Design the hook of a toy crane. It hangs on a 4 mm plastic axle and swings freely, between two clips whose faces are 5 mm apart. The boom's end passes close above, so nothing of the hook's top may lie more than 6 mm from the axle's centre. It carries 100 g on rings or cords up to 5 mm thick, which a child hangs on by hand, and it must be blunt and safe for an eight-year-old. Use is indoors. 30,000 a year.

The load is only 0.98 N, so handling sets the sizes. The throat is 7.6 mm across and the mouth 6 mm, which lets a 5 mm cord in easily. The ring round the throat is 2.6 mm deep and 3 mm thick. At its back, beside the throat, the load bends it with about 0.98 x 5.1 = 5 N mm, or 1.5 MPa, which acetal bears with ease. A hard tug by hand does harm: 50 N bends it with 50 x 5.1 = 255 N mm, or 75 MPa, and acetal yields at about 65, so the hook as drawn would bend open. Before it is made, the ring must grow from 3 to 4.8 mm thick, flush with the head. The same tug then makes 47 MPa, or 61 MPa at the inner edge with the ring's curve and the straight pull counted in.

The head is an 8 mm square block, 4.8 mm wide between the clips, with a 4.2 mm bore that runs on the axle. Its corners reach 5.7 mm from the centre. A low round boss on top takes the gate, away from the bore and the throat.

Acetal swings on the axle without grease. The hook is flat, so the mould parts in its own plane and the bore lies along the pull. The point ends in a flat, not a tip.

CAD program (FreeCAD, mm):

```python
"""Hook."""

import math

import FreeCAD as App
import Part
from FreeCAD import Vector

GRID = 15
HALF = GRID / 2
AXLE = 4  # the axle's diameter, and that of the gate's boss
RUN = 4.2  # bores that run
PLAY = 0.1  # between neighbours on an axle
CLIP_SHORT = 5
HOOK_AT, HOOK_R, HOOK_THROAT, HOOK_THICK, HOOK_BLOCK = (-2.6, -10.8), 6.4, 3.8, 3, 8
HOOK_POINT, HOOK_SHANK, HOOK_BOSS = 1.1, (2, -4.9), 1.2  # point and shank leave a mouth of 6


def sin(degrees):
    return math.sin(math.radians(degrees))


def cos(degrees):
    return math.cos(math.radians(degrees))


def outline(*corners):
    """A closed figure through its corners, whichever way round they are given, as thick as the hook."""
    points = [Vector(a, b, -HOOK_THICK / 2) for a, b in corners]
    face = Part.Face(Part.makePolygon(points + points[:1]))
    return face.extrude(Vector(0, 0, HOOK_THICK))


x, z = HOOK_AT

# the hook lies flat in XY, then is stood up in XZ
centre = Vector(x, z, -HOOK_THICK / 2)
hook = Part.makeCylinder(HOOK_R, HOOK_THICK, centre)
hook = hook.fuse(outline((x, -3), (HOOK_SHANK[0], -3), (HOOK_SHANK[0], z), (x, z)))
hook = hook.cut(Part.makeCylinder(HOOK_THROAT, HOOK_THICK, centre))
hook = hook.cut(outline((x, z - HOOK_POINT), (HALF, z - HOOK_POINT), (HALF, HOOK_SHANK[1]), HOOK_SHANK,
                        (x - HOOK_THROAT * sin(20), z + HOOK_THROAT * cos(20))))
hook = hook.removeSplitter()
hook.rotate(Vector(0, 0, 0), Vector(1, 0, 0), 90)

width = CLIP_SHORT - 2 * PLAY
block = Part.makeBox(HOOK_BLOCK, width, HOOK_BLOCK, Vector(-HOOK_BLOCK / 2, -width / 2, -HOOK_BLOCK / 2))
boss = Part.makeCylinder(AXLE / 2, HOOK_BLOCK / 2 + HOOK_BOSS)
bore = Part.makeCylinder(RUN / 2, GRID, Vector(0, -GRID / 2, 0), Vector(0, 1, 0))
hook = hook.multiFuse([block, boss]).cut(bore).removeSplitter()

result = hook
Part.show(result)
```
